When the mains drops out, a converter lives for 10 ms on what its DC link has stored. Three equal capacitors share the work.

- Each gives at least 10.2 J while the link falls from 414 to 320 V, even at the low end of its tolerance. That is a third of what the converter draws in 10 ms, for 3 kW of output and 60 W of its own losses.
- 414 V DC continuously.
- It stands on a 2 mm circuit board, in two 2 mm holes 10 mm apart, and is wave soldered.
- The neighbouring capacitors' centres are 31 mm away.
- There are 33 mm from the board to the insulating film under the cover. Keep 3 mm free over any vent.
- Air from a fan passes round it.
- 600,000 a year.

The energy sets the value: 2 x 10.2 / (414² - 320²) = 296 µF at the least. My can is a 330 µF one. Aluminium electrolytics may be 20% low, and 0.8 x 330 = 264 µF is too little: it gives 9.1 J, and the converter stops after 8.9 ms instead of 10. So I order the can to a tolerance of ±10%, and the program's heading says so. Then the least is 0.9 x 330 = 297 µF, which is just enough. A 450 V rating leaves 36 V over the link.

I take a standard snap-in can, 30 mm in diameter and 30 high. It leaves 1 mm between neighbours at 31 mm centres, and 3 mm above the top, where the vent opens. A taller can would hold more but would block its own vent.

The two terminals, 1.7 mm thick and 10 apart, drop into the 2 mm holes with 0.3 of play. They reach 3.2 mm below the can, so 1.2 stands out under the board for the solder.

CAD program (OpenSCAD, mm):

```openscad
// Link capacitor: snap-in, 330 uF 450 V, ordered to +/-10%.

$fn = 96;

BOARD_T = 2;
LEAD_D = 1.7;
LEADS = [[0, 5], [0, -5]];  // snap-in, 10 apart
CAN_H = 30;
CAN_D = 30;
CAN_R = 1;  // edge fillet
RECESS_D = 2 * 12;
RECESS_H = 0.3;
eps = 0.01;

module leads(top = 1) {
    for (p = LEADS)
        translate([p[0], p[1], -BOARD_T - 1.2])
            cylinder(d = LEAD_D, h = BOARD_T + 1.2 + top);
}

module can() {
    difference() {
        rotate_extrude()
            intersection() {
                translate([0, CAN_R])
                    offset(r = CAN_R)
                        translate([-CAN_D / 2 + CAN_R, 0])
                            square([CAN_D - 2 * CAN_R, CAN_H - 2 * CAN_R]);
                translate([0, -1])
                    square([CAN_D, CAN_H + 2]);
            }
        translate([0, 0, CAN_H - RECESS_H])
            cylinder(d = RECESS_D, h = RECESS_H + eps);
    }
}

union() {
    can();
    leads();
}
```
